As the lowest piece of a small quadcopter, this cover protects a video unit and meets the floor first. With the datum at the centre of its floor face, four metal posts come down to z 2.5, 18.03 mm from the centre on the fore-and-aft and cross axes. They are 2.2 mm across and tapped M1.4. Round each, a 4.2 mm silicone grommet must rest at z 2.9. The video unit, 30 mm square and turned 45° to the axes, gives off 5 W, and its metal cans reach down to z 1.8. Nothing may stand below the floor face, screw heads included. The screws are M1.4 x 5 with a nylon patch, and their pan heads are 2.4 mm across and 0.9 mm high. A hard landing loads each post with about 14 N. The maker wants 1,500 a year at little tooling cost.

A flat plate with low bosses prints well with its outer face on the bed, and needs no mould. I choose ASA because it stays firm beside a 5 W heat source, where PLA would soften.

The plate is 31.2 mm square with 3.9 mm corners, turned 45° like the video unit. At 1.4 mm thick it leaves 0.4 mm under the cans. Eight windows let the heat out: a slot, a gable, a chevron and a side window, each made twice.

Four bosses, 4.6 mm across, rise to 2.9 mm and carry the grommets. A recess in each, 0.4 mm deep and 2.4 mm wide, centres the post. From below, sinks 3.4 mm wide and 1.1 mm deep keep the screw heads off the floor. That leaves 1.4 mm of plastic between head and post. The contact there is small, so the screws must be tightened lightly. With an open screw hole, the roof of each sink would print as a ring 0.9 mm wide that hangs free round the hole, and a sag of more than 0.2 mm would push the head below the floor face. So a 0.2 mm skin closes each hole at the sink's roof, and the roof bridges from wall to wall. After printing, the skin is drilled out to 1.6 mm from the boss side, where the hole guides the drill.

The model, in CadQuery:

```python
"""Bottom cover."""

from math import sqrt
import cadquery as cq

PUSH = 0.2  # play of a pilot in a printed or moulded piece
STACK_SQUARE = 25.5  # standard whoop board pattern, turned 45 degrees
STACK_R = STACK_SQUARE / sqrt(2)
M14_CLEAR = 1.6
COVER_SIDE, COVER_R, COVER_T = 31.2, 3.9, 1.4
COVER_BOSS_D, COVER_BOSS_H = 4.6, 2.9
COVER_SINK_D, COVER_SINK_H = 3.4, 1.1
COVER_SKIN_T = 0.2  # closes each screw hole over its sink; drilled out to M14_CLEAR after printing
VENT_L, VENT_W, VENT_Y = 15.2, 1.9, 1.7
VENT_GABLE = [(-7.1, 3.8), (7.1, 3.8), (7.1, 5), (0, 8.9), (-7.1, 5)]
VENT_CHEVRON = [(0, 11.6), (5.7, 8.7), (6.9, 10.2), (2.8, 14.5), (0, 13.8), (-2.8, 14.5), (-6.9, 10.2), (-5.7, 8.7)]
VENT_SIDE = [(10.2, -7.2), (14.5, -2.9), (14, 0), (14.5, 2.9), (10.2, 7.2)]
VENT_R = 0.6
POST_NECK_D = 2.2
POST_PILOT = 0.4

vents = cq.Workplane("XY").center(0, VENT_Y).slot2D(VENT_L, VENT_W).extrude(COVER_T)
for outline in (VENT_GABLE, VENT_CHEVRON, VENT_SIDE):
    vents = vents.union(
        cq.Workplane("XY").polyline(outline).close().extrude(COVER_T).edges("|Z").fillet(VENT_R)
    )

bosses = (
    cq.Workplane("XY")
    .polarArray(STACK_R, 0, 360, 4)
    .circle(COVER_BOSS_D / 2)
    .extrude(COVER_BOSS_H)
)

part = (
    cq.Workplane("XY")
    .rect(COVER_SIDE, COVER_SIDE)
    .extrude(COVER_T)
    .edges("|Z")
    .fillet(COVER_R)
    .rotate((0, 0, 0), (0, 0, 1), 45)
    .cut(vents)
    .cut(vents.rotate((0, 0, 0), (0, 0, 1), 180))
    .union(bosses)
)
part = (
    part.faces("<Z")
    .workplane(origin=(0, 0, 0))
    .polarArray(STACK_R, 0, 360, 4)
    .hole(COVER_SINK_D, COVER_SINK_H)
)
part = (
    part.faces(">Z")
    .workplane(origin=(0, 0, 0))
    .polarArray(STACK_R, 0, 360, 4)
    .cboreHole(
        M14_CLEAR,
        POST_NECK_D + PUSH,
        POST_PILOT,
        COVER_BOSS_H - COVER_SINK_H - COVER_SKIN_T,  # down to the skin
    )
)

result = part
```
